- A paper clamp has a 12 mm thick finger between its guide block and the foot of its air cylinder. For thick bundles the finger is moved below the foot, and this part fills the place that it leaves. Otherwise it is kept below the foot itself.
- The foot must stay at the same height in both cases, and the same screws must serve.
- Datum: the axis of a 25 mm guide rod, which slides through the part in both places.
- Two M8 screws, 25 mm either side of the rod, clamp the whole stack.
- Guide block above: 50 × 70 mm, the long side along the screws' line. Nothing may stand out beyond it toward the paper.
- Swapped by hand on site; sheets pass close by.
- 1,000 a year.

The finger is 12 mm thick, so the packer is too: whichever of the two fills the gap, the foot doesn't move and the screws reach equally deep.

Its outline repeats the guide block's 50 × 70 mm, so the full face carries the clamping force and no edge juts toward the sheets. With the two M8 screws tightened to 15 kN each, the face sees 11 MPa. Under the screws' heads, which bear on the packer when it is stored, it is 217 MPa. That lets me use 6061 rather than steel for a part that rides on the arm all the time.

The rod's hole is 27 mm, 1 mm clear all round, because the rod is guided elsewhere and must not rub here. The screw holes are 9 mm.

It is laser-cut from plate and drilled. The corners have a 3 mm radius, and tumbling takes off the burrs, for the hands that swap it and for the paper. Powder coating finishes the outer edge only. Both faces are masked and stay bare: a coat there would creep under the clamping force and let the screws slacken, and it would make the packer thicker than the finger.

The model, in FreeCAD:

```python
"""Finger packer."""

import FreeCAD as App
import Part
from FreeCAD import Vector

CLEAR = {3: 3.4, 4: 4.5, 5: 5.5, 6: 6.6, 8: 9, 10: 11, 12: 13.5, 16: 17.5, 20: 22, 24: 26}

GUIDE = (50, 70, 80)
GUIDE_ROD_D = 25
FINGER_BOLTS = [(0, -25), (0, 25)]
FINGER_T = 12

piece = Part.makeBox(GUIDE[0], GUIDE[1], FINGER_T, Vector(-GUIDE[0] / 2, -GUIDE[1] / 2, 0))
corners = [e for e in piece.Edges if e.BoundBox.ZLength > FINGER_T / 2]
piece = piece.makeFillet(3, corners)

holes = [Part.makeCylinder((GUIDE_ROD_D + 2) / 2, FINGER_T + 2, Vector(0, 0, -1))]
holes += [Part.makeCylinder(CLEAR[8] / 2, FINGER_T + 2, Vector(x, y, -1)) for x, y in FINGER_BOLTS]

result = piece.cut(holes)
Part.show(result)
```
